Design the planet gear for a robot joint's single-stage reducer. Three planets share the load between a sun and a fixed ring.

- Sun: 12 teeth, module 0.7, 20°, profile shift +0.35. It brings 9 N m at peak and 3.3 N m continuously, at 1,450 rpm, in both directions.
- Ring: 108 internal teeth, profile shift −0.35.
- Centre distance to the sun: 21.0 mm.
- Each planet turns on an 8 mm hardened pin through a drawn needle cup, 8 × 12 × 10, pressed into the gear.
- The space between the faces on either side is 10.2 mm.

The reducer is greased and sealed. The joint reverses at every step, so low inertia is welcome. Eighteen go into each robot, 900 a year.

The ring and sun fix the count: (108 − 12)/2 = 48 teeth. At the standard centre distance of 21 mm the sun's +0.35 shift calls for −0.35 here.

At peak each mesh carries 9,000/(3 × 4.2) = 714 N, and each tooth is loaded on both flanks, once by the sun and once by the ring. I therefore use 16MnCr5, hobbed and case-hardened: a hard flank over a tough core. The gear is 10 mm wide, which matches the needle cup and leaves 0.2 mm of end play.

The bore is ground after hardening, because a drawn cup takes its roundness from its seat. The gear is held by its teeth for this, which keeps the bore true to them. A drawn cup in steel wants 12 N7, which is 11.977 to 11.995 mm, so I draw the bore at the middle, 11.986 mm. At 11.97 mm it would be 0.007 mm under the limit, squeeze the cup and take the needles' running clearance.

Six 6 mm holes on a 10.7 mm radius remove 6 × 28.3 × 10 = 1,700 mm³, or 13 g. They leave 2 mm under the tooth roots, nearly three modules, and 1.7 mm round the cup.

The part in CadQuery (millimetres):

```python
"""Planet."""

import math
import cadquery as cq

LEAD = 0.3
CUP_PRESS = 0.014  # puts the bore in the middle of 12 N7, 11.977 to 11.995
MODULE = 0.7
PLANET_TEETH = 48
SHIFT = 0.35
BACKLASH = 0.04
PLANET_CUP = (8, 12, 10)


def polar(r, angle):
    return (r * math.cos(math.radians(angle)), r * math.sin(math.radians(angle)))


def ring_of(r, count):
    return [polar(r, 360 * k / count) for k in range(count)]


PLANET_HOLES, PLANET_HOLE_D = ring_of(10.7, 6), 6
PLANET_BORE = PLANET_CUP[1] - CUP_PRESS


def toothed(teeth, shift, outer, inner, backlash):
    """An involute outline with a tooth along x, from outer to inner modules beside the shifted pitch circle."""
    pitch_r, pressure = MODULE * teeth / 2, math.radians(20)
    base_r = pitch_r * math.cos(pressure)
    top, root = pitch_r + MODULE * (shift + outer), pitch_r + MODULE * (shift - inner)

    def involute(r):
        a = math.acos(min(base_r / r, 1))
        return math.tan(a) - a

    def half(r):
        thickness = MODULE * (math.pi / 2 + 2 * shift * math.tan(pressure)) - backlash
        return math.degrees(thickness / (2 * pitch_r) + involute(pitch_r) - involute(r))

    def at(r, way, k):
        return polar(r, 360 * k / teeth + way * half(r))

    foot = max(root, base_r)
    middle = (foot + top) / 2
    outline = cq.Workplane("XY").moveTo(*at(root, -1, 0))
    for k in range(teeth):
        if k > 0:
            outline = outline.lineTo(*at(root, -1, k))
        if foot > root:
            outline = outline.lineTo(*at(foot, -1, k))
        outline = (
            outline.threePointArc(at(middle, -1, k), at(top, -1, k))
            .lineTo(*at(top, 1, k))
            .threePointArc(at(middle, 1, k), at(foot, 1, k))
        )
        if foot > root:
            outline = outline.lineTo(*at(root, 1, k))
    return outline.close()


planet = (
    toothed(PLANET_TEETH, -SHIFT, 1, 1.25, BACKLASH)
    .extrude(PLANET_CUP[2])
    .faces(">Z")
    .workplane(origin=(0, 0, 0))
    .cskHole(PLANET_BORE, PLANET_BORE + 2 * LEAD, 90)
    .faces(">Z")
    .workplane(origin=(0, 0, 0))
    .pushPoints(PLANET_HOLES)
    .hole(PLANET_HOLE_D)
)

result = planet
```
